- Purpose: carries the four fingers of a toy hand and sets how far they open.
- Datum: the knuckles' common axis (y = 0, z = 0), with x from the hand's stem. Fingers at x = -32, -12, 8 and 28.
- Hand shells: two bosses of 5.5 at x = -22 and 18, z = -15. Their fins carry the part at y = -1.6, and the back shell clamps it at y = 1.6. The hand's top wall, z = -5.2 to -4, is slotted 12 wide at each finger as far back as y = 1.7, and 4 wide from there to y = 6.5.
- Fingers: 15 wide, with ears 11.4 apart inside, 1.8 thick, holes of 3.4. Their back edges lie 3.5 behind the axis and are bevelled inside, 1 deep at 35 degrees, to lead the stubs in. They rest at 4 degrees forward, close to 62, and are fitted by hand without tools.
- Straps: their eyes ride on pegs that end at y = -1.85 and move from z = -11 to -26. The eyes must not come off.
- Load: 10 N sideways on a fingertip 90 above the axis.
- 200,000 a year.

One PP moulding can hold all four knuckles in line, so the shells need only two bosses. The bar is 3.2 mm thick, as the clamp faces ask. A neck 10 mm wide rises through each slot. At its foot the sideways push makes 10 x 96 = 960 N mm, and 960 / 53 mm³ gives 18 MPa against a yield near 30. The fillets of 1.8 mm there still raise the peak, so I want that spot tested.

Each neck ends in a cross bar with two 3.15 mm stubs that reach 1.6 mm into the ears. A 35 degree ramp on the front of each stub helps the ears spring over, and the rest keeps a square shoulder.

Behind each neck stands a horn. Its head backs the finger's side walls from 5.7 to 9.3 mm above the axis, tilted 4 degrees, and so stops it opening further. The fin that carries the head reaches y = 6.3, which leaves 0.2 mm to the end of its slot in the top wall. At 6.5 it would have no play there, and a fin moulded slightly deep would hold the back shell off the clamp faces.

Four tongues run down behind the pegs' paths, 0.25 mm clear of their ends. An eye can't climb off.

The model, in CadQuery:

```python
"""Knuckle bar.

z runs up from the toy's grip: the knuckles' axis, z = 0 in the brief, lies at z = 237.5 here. x and y are the brief's, and the palm looks to -y.
"""

import math
import cadquery as cq

DRAFT = 1
LEAD = 0.3  # lead-in chamfers
BOSS_D = 5.5
STROKE, OVERTRAVEL = 13, 2  # travel of the straps' pegs in use, and the rest of their way to the stop
TRAVEL = STROKE + OVERTRAVEL
FINGER_WIDE, FINGER_PITCH, FINGER_X = 15, 20, -2
KNUCKLE_Z = 237.5
FINGERS = {"little": (23, 26), "ring": (31, 30), "middle": (36, 30), "index": (31, 30)}  # first and middle segment, axis to axis
REST = (4, 16, 14)  # bend of each joint from straight, where it stands against its opening stop
FINGER_BACK = 3.5
EAR_THICK = 1.8
PAST = 7  # further behind or beyond an axis than any side wall reaches
STUB_D = 3.15
STUB_GRIP = 1.6
STUB_RAMP = 0.7
RAMP_ANGLE = 35
BARREL_D = 3.8
BARREL_PLAY = 0.15
BARREL_WIDE = FINGER_WIDE - 2 * (EAR_THICK + BARREL_PLAY)
HORN_SEAT, HORN_THICK, HORN_BACK, HORN_FRONT = (5.7, 9.3), 3.5, 6.3, 1.7  # knuckles: a horn of the knuckle bar, whose head backs the first segment's side walls and centres them; its back stays 0.2 clear of the slot's end
EYE_Z = 226.5
PEG_D = 3
SLOT_WIDE = 12
BAR_Z, BAR_TOP, BAR_THICK, BAR_PLAY, BAR_HOLE_D = 217.5, 231.8, 3.2, 0.1, 8  # the two bosses take a pull on a finger; the top edge stays 0.5 below the hand's top wall
ROOT_WIDE, ROOT_R = 10, 1.8  # of each finger's neck
KEEPER_WIDE, KEEPER_Z = 4.5, EYE_Z - TRAVEL - PEG_D / 2  # a tongue behind each peg's way keeps the eye on it
BAR_BACK = BAR_THICK / 2
BAR_SCREWS = [(FINGER_X + s * FINGER_PITCH, 222.5) for s in (-1, 1)]
FINGER_XS = [FINGER_X + (k - 1.5) * FINGER_PITCH for k in range(len(FINGERS))]


def tan(degrees):
    return math.tan(math.radians(degrees))


def mirrored(corners):
    """The corners of a right half, followed by those of the left one."""
    return corners + [(-x, y) for x, y in reversed(corners)]


def panels(wide, z0, z1, y=0):
    """A rectangle from z0 to z1 at each finger, as seen from the palm side."""
    return (
        cq.Workplane("XZ", origin=(0, y, 0))
        .pushPoints([(x, (z0 + z1) / 2) for x in FINGER_XS])
        .rect(wide, z1 - z0)
    )


def across(corners, wide):
    """A side profile through corners (y, z), drawn out across x."""
    return cq.Workplane("YZ", origin=(-wide / 2, 0, 0)).polyline(corners).close().extrude(wide)


def along(half, z0, z1):
    """A cross-section, given by the corners (x, y) of its right half, drawn out from z0 to z1."""
    return cq.Workplane("XY", origin=(0, 0, z0)).polyline(mirrored(half)).close().extrude(z1 - z0)


def drafted(corners, wide):
    """A side profile drawn out across x, so wide at the parting and with draft to both sides of it."""
    heights, narrow = [z for _, z in corners], wide / 2 - 2 * PAST * tan(DRAFT)
    section = [(narrow, -2 * PAST), (wide / 2, 0), (narrow, 2 * PAST)]
    return across(corners, 2 * wide).intersect(along(section, min(heights) - 1, max(heights) + 1))


def turned(point, degrees):
    """A point (y, z) of a side view, turned about the origin the way a finger bends."""
    y, z = point
    c, s = math.cos(math.radians(degrees)), math.sin(math.radians(degrees))
    return (y * c - z * s, y * s + z * c)


def barrel():
    """A pivot's cross bar along x. The front of each stub has a short ramp at its end; the rest is square and carries the load."""
    end = FINGER_WIDE / 2 - EAR_THICK + STUB_GRIP
    plan = [
        (end - 2 * STUB_RAMP, -STUB_D / 2 - STUB_RAMP / tan(RAMP_ANGLE)),
        (end, STUB_RAMP / tan(RAMP_ANGLE) - STUB_D / 2),
        (end, STUB_D),
    ]
    return (
        cq.Workplane("YZ")
        .cylinder(2 * end, STUB_D / 2)
        .intersect(along(plan, -STUB_D, STUB_D))
        .union(cq.Workplane("YZ").cylinder(BARREL_WIDE, BARREL_D / 2))
    )


def horn():
    """The opening stop of a knuckle, about its axis: a fin behind the neck, and a head that the first segment's side walls rest against."""
    seat = [turned((FINGER_BACK, z), REST[0]) for z in HORN_SEAT]
    back = [(HORN_BACK - 0.5, seat[1][1] - 0.1), (HORN_BACK, seat[0][1] + 0.1)]
    foot = BAR_Z - KNUCKLE_Z + 2
    nose = [
        (BARREL_WIDE / 2 - 2 * LEAD, HORN_FRONT),
        (BARREL_WIDE / 2, HORN_FRONT + 2 * LEAD),
        (BARREL_WIDE / 2, FINGER_BACK),
    ]
    fin = [
        (0, foot),
        (BAR_BACK, foot),
        (HORN_BACK, BAR_TOP - KNUCKLE_Z - 1),
        back[1],
        (HORN_FRONT, seat[0][1] + 0.1),
        (-1, BARREL_D / 4),
    ]
    return (
        across([*seat, *back], FINGER_WIDE)
        .union(along(nose, seat[0][1], seat[1][1]))
        .union(drafted(fin, HORN_THICK))
    )


left, right = FINGER_XS[0], FINGER_XS[-1]
ends = [(FINGER_WIDE / 2, BAR_TOP), (FINGER_WIDE / 2, BAR_TOP - BAR_THICK), (KEEPER_WIDE / 2, BAR_Z)]
bar = (
    cq.Workplane("XZ", origin=(0, BAR_BACK, 0))
    .polyline([(left - x, z) for x, z in ends] + [(right + x, z) for x, z in reversed(ends)])
    .close()
    .pushPoints(BAR_SCREWS)
    .circle(BOSS_D / 2 + BAR_PLAY)
    .pushPoints([(FINGER_X, (BAR_Z + BAR_TOP) / 2)])
    .circle(BAR_HOLE_D / 2)
    .extrude(BAR_THICK)
    .union(panels(ROOT_WIDE, BAR_TOP, KNUCKLE_Z, BAR_BACK).extrude(BAR_THICK))
)
bar = (
    bar.edges("|Y")
    .edges(
        cq.selectors.BoxSelector(
            (left - SLOT_WIDE / 2, -1, BAR_TOP - 0.01),
            (right + SLOT_WIDE / 2, 1, BAR_TOP + 0.01),
        )
    )
    .fillet(ROOT_R)
)
bar = bar.union(panels(KEEPER_WIDE, KEEPER_Z, BAR_Z).extrude(BAR_BACK))

knuckle = barrel().union(horn())
for x in FINGER_XS:
    bar = bar.union(knuckle.translate((x, 0, KNUCKLE_Z)))

result = bar
```
